This part is the BNC jack and the floating shield of a coaxial vacuum feedthrough. Distances run rearward from the jack's mouth, in mm.

- Plug interface, IEC 61169-8: outside 9.60 to 9.70; bore 8.31 to 8.46; contact bore 8.10 to 8.15; plug stop 8.31 to 8.51 deep; two opposite lugs of Ø1.91 to 2.06, spanning 10.97 to 11.07, rear flank at 5.18 to 5.28.
- An alumina ring, bore 9.8, surrounds it from 11 to 15, joined vacuum-tight.
- An alumina collar, Ø8.2, enters from the rear and is joined vacuum-tight inside it from 16 to 20. Its Ø4.5 tube runs forward to 3.5.
- The rear end takes a shield lead and stays 1.5 clear of a live Ø4.5 washer that starts at 27.
- 445 N cable pull, shared by the lugs.
- Bakes at 450 °C.
- 2,000 a year.

Two leak-tight joints to alumina at 450 °C call for brazing and for Kovar, whose expansion stays near the ceramic's. I turn it from bar, leave a band standing and mill the lugs from that, so the 445 N crosses no lug joint. The wall at the lugs' roots is estimated just to reach yield; a proof pull must settle it.

A 1 mm rib with a Ø7 bore stops the plug and lets the Ø4.5 tube through. It means boring from both ends.

On cooling from the braze, the alloy shrinks more than alumina. At the collar it grips from outside. Under the ring it lies inside and pulls away, so I open the bore to Ø9 from 9.4 to 15. The wall of 0.325 mm gives, and still carries the pull at 47 MPa. A ramp leads from there to the 8.3 collar seat.

The length of 26.25 leaves a free rim for the lead, 2.1 mm from the washer.

CAD program (build123d, mm):

```python
"""Shell. Jack and shield, in one with the bayonet lugs; the mouth is at z = 0."""

from build123d import *

EDGE = 0.1  # edge break and lead-in
SHELL_D, SHELL_L = 9.65, 26.25
MOUTH_D = 8.4
CONTACT_D, TAPER_AT, CONTACT_AT = 8.13, 6.2, 7  # grips the plug's outer contact
REFERENCE_AT = 8.4  # the standard's reference plane
STOP_D = 7  # bore of the rib that stops the plug
THIN_D, THIN_AT = 9, 9.4  # a thin wall that gives under the outer insulator as the braze cools
COLLAR_SEAT_D, COLLAR_SEAT_AT = 8.3, 15.8
LUG_D, LUG_SPAN, LUG_AT = 1.95, 11, 4.25
SLEEVE_AT = 15
ON_BASE = (Align.CENTER, Align.CENTER, Align.MIN)


def rim(part, d, z):
    """The circular edge of diameter d at height z."""
    return [e for e in part.edges().filter_by(GeomType.CIRCLE)
            if abs(2 * e.radius - d) < 0.001 and abs(e.arc_center.Z - z) < 0.001]


with BuildPart() as shell:
    Cylinder(SHELL_D / 2, SHELL_L, align=ON_BASE)
    with Locations((0, 0, LUG_AT)):
        Cylinder(LUG_D / 2, LUG_SPAN, rotation=(0, 90, 0))
    with BuildSketch(Plane.XZ):
        Polygon((0, 0), (MOUTH_D / 2, 0), (MOUTH_D / 2, TAPER_AT),
                (CONTACT_D / 2, CONTACT_AT), (CONTACT_D / 2, REFERENCE_AT),
                (STOP_D / 2, REFERENCE_AT), (STOP_D / 2, THIN_AT),
                (THIN_D / 2, THIN_AT), (THIN_D / 2, SLEEVE_AT),
                (COLLAR_SEAT_D / 2, COLLAR_SEAT_AT), (COLLAR_SEAT_D / 2, SHELL_L), (0, SHELL_L), align=None)
    revolve(axis=Axis.Z, mode=Mode.SUBTRACT)
    chamfer(rim(shell, MOUTH_D, 0) + rim(shell, COLLAR_SEAT_D, SHELL_L) + rim(shell, SHELL_D, SHELL_L), EDGE)

result = shell.part
```
